Each driven wheel of a 40 kg robotic mower needs a tyre that grips wet grass on climbs of 45% and descents of 35%, carries about 130 N and passes up to 35 N m, with the axle 140 mm above the ground. It goes on a rigid plastic rim whose barrel is 69 mm wide and tapers from 230.4 mm in diameter at the inner edge to 228 mm at the outer face; eight ribs, 1.8 mm high, run along the barrel for 52 mm from the inner edge, and thin from 4 mm to 2.9 mm in width on the way. Customers replace worn tyres by hand, without air or glue, and 600 are needed a year.

No air and no glue means solid rubber that holds by stretch and shape. Natural rubber grips and stretches well, and compression moulding suits 600 a year.

The bore is moulded at 224 mm, widening to 225.4 mm at the face, so it sits stretched by 1 to 3%. Grooves 2 mm deep, measured from the moulded bore, take the rim's eight ribs. The stretch thins that depth to about 1.95 mm, which still clears the ribs. Grooves cut to the fitted rim's radii would be 3.7 to 5.1 mm deep, far more than the ribs need, and leave as little as 1.9 mm of rubber under eight of the webs; these leave at least 4.4 mm. At 35 N m each rib carries about 38 N, or 0.4 MPa on the rubber. A lip 3 mm thick hooks 2 mm behind the rim's inner edge and stops the tyre creeping off.

Two rows of 24 lugs, 15 mm wide and 9 mm high, reach 280 mm in diameter as moulded. The stretch on the rim adds about 4 mm, so the axle stands some 2 mm high until the load presses the tyre down. One row is shifted by half a pitch, so its lugs stand opposite the other's gaps. The mould parts between the rows.

Solid rubber this thick would be hard and heavy. Twenty-four pockets, 52 mm deep and open toward the mower, leave a 5 mm tread band on 4 mm webs that gives under load.

The part in FreeCAD (millimetres):

```python
"""Tyre. z is the axle and points away from the mower; the rim's inner edge lies at z = 10."""

import math
import FreeCAD as App
import Part
from FreeCAD import Vector

AXLE_Z = 140
RIM_R = 114
RIM_BACK = 10
RIM_FACE = 79
RIM_RIBS = 8
RIM_KEY = (4, 1.8, 52)
TYRE_R, TREAD_R, TYRE_FACE, TYRE_SHOULDER, TYRE_MIDDLE, LUGS, LUG_W = AXLE_Z, 131, 77, 67, 38, 24, 15
TYRE_BORE = (112, 112.7)  # radii at its back and its face; it is drawn as moulded, and stretched by 2% on the rim
TYRE_POCKET = (119, 126, 62, 4)  # from and to radius, top, web
TYRE_LIP = (2, 3)  # hooks so far behind the rim's inner edge, and is so thick


def turned(profile):
    """A turned profile, with its seam at a rib, where the lip is open."""
    points = [Vector(r, 0, z) for r, z in profile]
    face = Part.Face(Part.makePolygon(points + points[:1]))
    solid = face.revolve(Vector(0, 0, 0), Vector(0, 0, 1), 360)
    return solid.rotated(Vector(0, 0, 0), Vector(0, 0, 1), 22.5)


def moulded_bore(z):
    """The tyre's inner radius before the rim stretches it."""
    back, face = TYRE_BORE
    return back + (face - back) * (z - RIM_BACK) / (TYRE_FACE - RIM_BACK)


def key_groove(play=0.1, spare=0.2, root=1):
    """Room for one of the rim's ribs, measured from the moulded bore; it narrows toward the rim's face."""
    width, height, length = RIM_KEY
    ends = [(RIM_BACK, width / 2 + play), (RIM_BACK + length + play, width / 2 + play - length * math.tan(math.radians(0.6)))]
    wires = []
    for z, w in ends:
        r = moulded_bore(z)
        low, high = r - root, r + height + spare
        wires.append(Part.makePolygon([Vector(low, -w, z), Vector(high, -w, z), Vector(high, w, z), Vector(low, w, z), Vector(low, -w, z)]))
    return Part.makeLoft(wires, True, True)


def round_about(shape, count, start=0):
    return [shape.rotated(Vector(0, 0, 0), Vector(0, 0, 1), start + 360 * k / count) for k in range(count)]


inner, outer, top, web = TYRE_POCKET
pockets = turned([(inner, RIM_BACK), (outer, RIM_BACK), (outer, top), (inner, top)])
pockets = pockets.cut(round_about(Part.makeBox(outer - inner + 4, web, RIM_FACE, Vector(inner - 2, -web / 2, 0)), LUGS, 22.5))
lug_box = Part.makeBox(TYRE_R - TREAD_R + 5, LUG_W, RIM_FACE, Vector(TREAD_R - 3, -LUG_W / 2, 0))
lugs = [lug_box.common(turned(row)).Solids[0] for row in (
    [(0, RIM_BACK), (TREAD_R, RIM_BACK), (TYRE_R, RIM_BACK + 3), (TYRE_R, TYRE_MIDDLE), (0, TYRE_MIDDLE)],
    [(0, TYRE_MIDDLE), (TYRE_R, TYRE_MIDDLE), (TYRE_R, TYRE_SHOULDER - 6), (TREAD_R, TYRE_SHOULDER), (0, TYRE_SHOULDER)])]
(bore, mouth), (hook, thick) = TYRE_BORE, TYRE_LIP
lip = turned([(bore - hook, RIM_BACK), (inner - 0.5, RIM_BACK), (inner - 1, RIM_BACK - thick), (bore - hook + 1.5, RIM_BACK - thick)])
lip = lip.cut(round_about(Part.makeBox(20, 2 * RIM_KEY[0], RIM_BACK, Vector(bore - 2 * hook, -RIM_KEY[0], 0)), RIM_RIBS, 22.5))

tyre = turned([(bore, RIM_BACK), (TREAD_R, RIM_BACK), (TREAD_R, TYRE_SHOULDER), (RIM_R + 3, TYRE_FACE), (mouth, TYRE_FACE)])
tyre = tyre.multiFuse(round_about(lugs[0], LUGS, 180 / LUGS) + round_about(lugs[1], LUGS) + lip.Solids)
tyre = tyre.removeSplitter()
tyre = tyre.cut(pockets.Solids)
tyre = tyre.cut(round_about(key_groove(), RIM_RIBS, 22.5))

result = tyre.removeSplitter()
Part.show(result)
```
